A short rigid line is wanted between a valve's manifold and the port at the base of a grapple cylinder, where a hose could burst and drop the load. Two sockets, each 14.2 mm wide and 7 mm deep, face each other in S355 blocks with their mouths 51 mm apart. The blocks are still loose when the line goes in: all are welded together on the bench, and then go on the cylinder. The oil ways behind them are 9 mm wide. Pressure is 200 bar, and up to 100 l/min flow back when the jaws open. The line sits outdoors on the cylinder and is never taken apart; 200 a year.

The sockets call for tube of 14 mm outside diameter. What remains open is the wall, and 2 mm suits both needs: the 10 mm bore is wider than the 9 mm oil ways, so the pipe isn't the narrowest place, and 200 bar stretches the wall with only 20 × 5 / 2 = 50 MPa.

Sawn to 63 mm, the pipe enters each socket by 6 mm and stops 1 mm short of its floor. That gap lets the pipe move as the welds shrink. Both ends are cut square and need no thread or fitting.

The tube is S355, which welds to the blocks without preheat. A straight piece of hydraulic tube needs no process but the saw.

The part in OpenSCAD (millimetres):

```openscad
// Base pipe.

$fn = 96;

EYE_FLAT = 34;
BASE_STOP = 35;
PISTON_X = EYE_FLAT + BASE_STOP;
PAD_X = 130;
BASE_PORT = PISTON_X - 3;
BLOCK_D = 26;

// each pipe end is welded into a socket, short of its floor
PIPE_D = 14;
PIPE_WALL = 2;
SOCKET = 7;
SOCKET_GAP = 1;

PIPE_IN = SOCKET - SOCKET_GAP;
BASE_PIPE_X = BASE_PORT + BLOCK_D / 2 - PIPE_IN;
BASE_PIPE_LENGTH = PAD_X + PIPE_IN - BASE_PIPE_X;

module pipe(length) {
    linear_extrude(length)
        difference() {
            circle(d = PIPE_D);
            circle(d = PIPE_D - 2 * PIPE_WALL);
        }
}

pipe(BASE_PIPE_LENGTH);
```
